Needed: a shroud that keeps fingers off a propeller under water (ISO 13857) and carries a mesh guard. Two a year. Distances run forward from the mount's front face, on the motor's axis.

- Mount: M3 threads 43 mm either side of the axis and 10 mm toward the pipe. Ties 1.2 mm thick cross its face, 28 to 38 mm either side, and rise toward the pipe: 15 mm from the axis they reach 2.2 mm. It fills the pipe's side behind 0.
- Pipe: 26.7 mm, axis 34 mm to the side, at -11 mm.
- Motor: 36 mm in diameter up to 0; nose 16 mm, to 5 mm.
- Propeller: 43 mm across; hub 16 mm; blades from 15.3 to 18.9 mm; stud ends at 23.5 mm.
- Guard: flat disc, 73 mm, seated at 25 mm, fixed at four points by ties 2.5 mm wide.
- Water enters from behind.
- Knock: 50 N rearward on the front edge, 36 mm from the axis, on the side away from the pipe.

The shroud is a tub tapered by 10.5°, with a 1.6 mm wall and a 76 mm rim that seats the guard. It is printed in PETG, standing on the rim. Four slots behind the rim pass the guard's ties.

Behind the propeller, a grille of rings and six spokes closes the inlet. Its slots are 4 mm wide and end 2.1 mm from the blades; the standard asks for at least 2 mm. From grille to guard the wall has no opening except the tie slots. Further back it is cut away for mount and pipe.

Two arms, 10 mm wide and 6.5 mm thick, reach the screws. Their feet lift them 2.5 mm, over the mount's ties. A knock on the far rim loads each screw with 50 x 41 / 5 / 2 = 205 N.

At their roots the arms pull on the wall across its layers, where a print is weakest. The wall is therefore thickened inward to 4 mm over 55° behind each arm, and thins out again short of the tie slots. These roots need a test.

CAD program (CadQuery, mm):

```python
"""Lift duct. z runs forward on the motor's axis, with the mount's front face at z = 35; the pipe lies toward +x."""

import math
import cadquery as cq

LIGHT_TIE_WIDTH, LIGHT_TIE_THICK = 2.5, 1
MOTOR_FACE = 35
MOUNT_TO = MOTOR_FACE
LUG_X, LUG_Y, LUG_D, LUG_FROM, LUG_TO = 10, 43, 10, 37.5, 44
M3_CLEAR = 3.4
DUCT_END = 60  # the length that motor, coupler and propeller need
DUCT_D, DUCT_TAPER, DUCT_WALL, RIM_D, RIM_H = 72, 10.5, 1.6, 76, 3
LIFT_DUCT_FROM = 34
DUCT_NOTCH = 46
PAD_WALL, PAD_START, PAD_ARC, PAD_TO, PAD_RUN_OUT = 4, 50, 55, 49, 6  # the wall is thickened inward at the root of each arm, over so many degrees
GRILLE_BORE, GRILLE_HUB, GRILLE_T, GRILLE_SPOKES, SPOKE_W = 21, 26, 2.2, 6, 2.4  # inlet grille, behind the propeller
GRILLE_RINGS, GRILLE_SLOT, GRILLE_WEB = 3, 4, 1  # ISO 13857: slots of 4, 2 from the blades
GUARD_TIES = 4


def duct_r(z):
    """Outer radius of a duct's cone."""
    return DUCT_D / 2 - (DUCT_END - z) * math.tan(math.radians(DUCT_TAPER))


def profile(points):
    return cq.Workplane("XZ").polyline(points).close()


def duct_bore():
    """The inside of a duct. It leaves a pad behind each arm, which spreads a knock into the wall and runs out short of the guard's ties."""
    pad_end = PAD_TO + PAD_RUN_OUT
    pad = [(duct_r(z) - inward, z) for inward, z in ((0, LIFT_DUCT_FROM), (PAD_WALL, LIFT_DUCT_FROM), (PAD_WALL, PAD_TO), (DUCT_WALL, pad_end), (0, pad_end))]
    bore = profile([(0, 0), (duct_r(0) - DUCT_WALL, 0), (DUCT_D / 2 - DUCT_WALL, DUCT_END), (0, DUCT_END)]).revolve(360, (0, 0, 0), (0, 1, 0))
    for angle in (PAD_START, -PAD_START - PAD_ARC):
        bore = bore.cut(profile(pad).revolve(PAD_ARC, (0, 0, 0), (0, 1, 0)).rotate((0, 0, 0), (0, 0, 1), angle))
    return bore


start = LIFT_DUCT_FROM
edge = [(-2, 0), (-2, LUG_FROM)]
lugs = [(LUG_X, LUG_Y), (LUG_X, -LUG_Y)]

part = (
    profile([(0, DUCT_END), (0, start), (duct_r(start), start), (duct_r(DUCT_END - RIM_H), DUCT_END - RIM_H),
             (RIM_D / 2, DUCT_END - RIM_H), (RIM_D / 2, DUCT_END)])
    .revolve(360, (0, 0, 0), (0, 1, 0))
    .edges("%CIRCLE")
    .edges(cq.selectors.RadiusNthSelector(-1))
    .edges("<Z")
    .fillet(1.2)
)
part = part.cut(
    profile([*edge, (LUG_X + LUG_D / 2 + 1, LUG_FROM), (LUG_X + LUG_D + 2, DUCT_NOTCH), (RIM_D, DUCT_NOTCH), (RIM_D, 0)])
    .extrude(RIM_D, both=True)
)

# arms that bridge the mount's ties, and their feet
arms = (
    cq.Workplane("XY", origin=(0, 0, LUG_FROM))
    .center(LUG_X, 0)
    .slot2D(2 * LUG_Y + LUG_D, LUG_D, 90)
    .extrude(LUG_TO - LUG_FROM)
)
mount = cq.Workplane("XY", origin=(0, 0, MOUNT_TO)).pushPoints(lugs)
feet = mount.circle(LUG_D / 2).extrude(LUG_FROM - MOUNT_TO)
holes = mount.circle(M3_CLEAR / 2).extrude(LUG_TO - MOUNT_TO)
part = part.union(arms).union(feet).cut(holes).cut(duct_bore())

# inlet grille
spoke = duct_r(DUCT_NOTCH) - DUCT_WALL / 2
grille = cq.Sketch()
for k in range(GRILLE_RINGS, 0, -1):
    ring_r = GRILLE_HUB / 2 + k * (GRILLE_SLOT + GRILLE_WEB)
    grille = grille.circle(ring_r).circle(ring_r - GRILLE_WEB, mode="s")
grille = (
    grille.circle(GRILLE_HUB / 2)
    .parray(spoke / 2, 30, 360, GRILLE_SPOKES)
    .rect(spoke, SPOKE_W)
    .reset()
    .circle(GRILLE_BORE / 2, mode="s")
    .clean()
)
part = part.union(cq.Workplane("XY", origin=(0, 0, DUCT_NOTCH)).placeSketch(grille).extrude(GRILLE_T))

# slots for the guard's ties
slots = (
    cq.Workplane("XY", origin=(0, 0, DUCT_END - RIM_H))
    .polarArray(DUCT_D / 2, 0, 360, GUARD_TIES)
    .rect(8, LIGHT_TIE_WIDTH + 1)
    .extrude(-(LIGHT_TIE_THICK + 0.8))
)

result = part.cut(slots)
```
